Two spur gears on the side of a massage head need a guard against fingers and hair. Both are 24.8 mm across and 4 mm wide, on centres 23 mm apart. Datum: the upper gear's axis, at the ends of two 4.6 mm posts (z = 0, outward positive). The gears lie from z = -4.5 to -0.5.

The upper gear's 9 mm hub passes out through the guard; another gear begins at z = 3.3 on the same shaft. The lower gear's 11 mm hub ends at z = 4. The posts stand midway between the axes, 10.4 mm to either side, and take 2.2 mm thread-forming screws. Behind the gears is a bulkhead with the outline of a slot 25.6 mm wide, its face at z = -6.4 and 2.5 mm thick. Rollers sweep past in front, so stay within 15.5 mm of the plane through both axes. Make five a year.

A cup that slips over the bulkhead closes the gears in on all sides with one piece. Its skirt is 7.9 mm deep, so it overlaps the bulkhead by 1.5 mm, with 0.1 mm play all round. Powder printing holds only about ±0.3 mm, so the mouth may come out at 25.5 mm and bind; the overlap is then filed inside until the cover slips on. The posts set its depth, and two screws hold it.

The inside is 25.8 mm wide, which leaves 0.5 mm beside the gear tips. With 1.6 mm walls the cover reaches 14.5 mm from the axes' plane, inside the rollers' limit. The end wall is also 1.6 mm, so the next gear on the upper shaft runs 1.7 mm clear of it.

Only the lower hub needs more depth. It gets a local dome, 12 mm inside, rather than a deeper cover. The upper hub passes through a 10 mm hole with 0.5 mm all round. The outer edges of the end wall and the dome are rounded by 1.6 mm. It is printed in PA12 powder.

The part in CadQuery (millimetres):

```python
"""Gear cover. A cup over the spur gears, with a dome over the hub of the lower gear, which is the motor's. It slips over the bulkhead and seats on the posts at z = 0. x points up, from the upper gear's axis."""

import cadquery as cq

WALL = 1
LEAD_IN = 0.3
MODULE = 1
SPUR_TEETH = 23
SPUR_W = 4
MOTOR_HUB_D, MOTOR_HUB_L = 11, 4.5
MOTOR_SCREW = 2.5, 6, 4.7, 1.4, 1.5  # button head ISO 7380
COVER_SCREW = 2.2, 6.5, 4.2, 1.8, 2.2  # thread-forming pan head
SCREW_PLAY = 0.4  # of a clearance hole
FRAME_W = 53  # width of the frame behind; the bulkhead's face lies at half of it
FRAME_FRONT = 14.5
FRAME_WALL = 1.6
SIDE_BOSS_D = 9
COVER_LIP = 1.5
COVER_PLAY = 0.2
POST_Z = 10.4
GEAR_GAP = 0.5  # beside turning gears
SPUR_X = FRAME_W / 2 + MOTOR_SCREW[3] + GEAR_GAP
MOTOR_DROP = SPUR_TEETH * MODULE
BULKHEAD_D = 2 * (FRAME_FRONT - FRAME_WALL) - COVER_PLAY
GEAR_COVER_X = SPUR_X + SPUR_W + GEAR_GAP
POSTS = [(-MOTOR_DROP / 2, side * POST_Z) for side in (1, -1)]


def gear_case_outline(d, z):
    """Round both spur gears, seen along their shafts."""
    return cq.Workplane("XY", origin=(-MOTOR_DROP / 2, 0, z)).slot2D(MOTOR_DROP + d, d)


skirt, dome = GEAR_COVER_X - FRAME_W / 2 + COVER_LIP, MOTOR_HUB_D / 2 + GEAR_GAP
hub = cq.Workplane("XY", origin=(-MOTOR_DROP, 0, 0))

cover = (
    gear_case_outline(2 * FRAME_FRONT, -skirt)
    .extrude(skirt + FRAME_WALL)
    .faces(">Z")
    .edges()
    .fillet(FRAME_WALL)
    .union(hub.circle(dome + FRAME_WALL).extrude(MOTOR_HUB_L + WALL))
    .faces(">Z")
    .edges()
    .fillet(FRAME_WALL)
    .cut(gear_case_outline(BULKHEAD_D + COVER_PLAY, -skirt).extrude(skirt))
)
cover = cover.newObject(cover.faces("<Z").val().innerWires()).edges().chamfer(LEAD_IN)
cover = cover.cut(hub.circle(dome).extrude(MOTOR_HUB_L))

result = (
    cover.copyWorkplane(cq.Workplane("XY", origin=(0, 0, FRAME_WALL)))
    .pushPoints([(0, 0)])
    .hole(SIDE_BOSS_D + 2 * GEAR_GAP)
    .pushPoints(POSTS)
    .hole(COVER_SCREW[0] + SCREW_PLAY)
)
```
